Where a rover's suspension arm meets its pivot, a 45 mm square aluminium tube with 2 mm walls lies between two flat plates, and M4 bolts pull the plates together with about 4 kN each. At every bolt, something must carry this clamping force past the hollow tube and also locate the tube sideways, against 0.4 kN across the bolt. The outboard wall has a reamed 8 mm hole there, and the inboard wall a 4.5 mm hole that lies against its plate. Sixteen are needed a year, for outdoor use in sand.

A bolt straight through a hollow tube pulls on walls that have nothing behind them. This sleeve enters through the outboard wall and stands on the inside of the inboard wall. The bolt then clamps plate, wall, sleeve and plate as one solid stack.

Its length is 43.5 mm: 45 less the 2 mm wall it stands on, plus 0.5 mm. That half millimetre keeps the far plate off the tube, so the sleeve takes the whole clamping force. The outside is 7.95 mm, a close sliding fit in the reamed hole, so the sleeve also acts as a dowel. The 4.5 mm bore clears the bolt.

I turn it from 303 stainless, which cuts cleanly and doesn't rust. Its section is 34 mm², so 4 kN makes about 120 MPa. The chamfers are only 0.2 mm, which keeps the pressure on the end faces to about 155 MPa.

The part in CadQuery (millimetres):

```python
"""Long crush sleeve."""

import cadquery as cq

CLEAR = {3: 3.4, 4: 4.5, 5: 5.5}
SLIP = 0.05
OUTER_TUBE = 45
OUTER_WALL = 2
CRUSH_D, CRUSH_PROUD = 8, 0.5
LONG_CRUSH_SLEEVE = OUTER_TUBE + CRUSH_PROUD - OUTER_WALL
EDGE = 0.2

result = (
    cq.Workplane("XY")
    .circle((CRUSH_D - SLIP) / 2)
    .circle(CLEAR[4] / 2)
    .extrude(LONG_CRUSH_SLEEVE)
    .edges("%CIRCLE")
    .chamfer(EDGE)
)
```
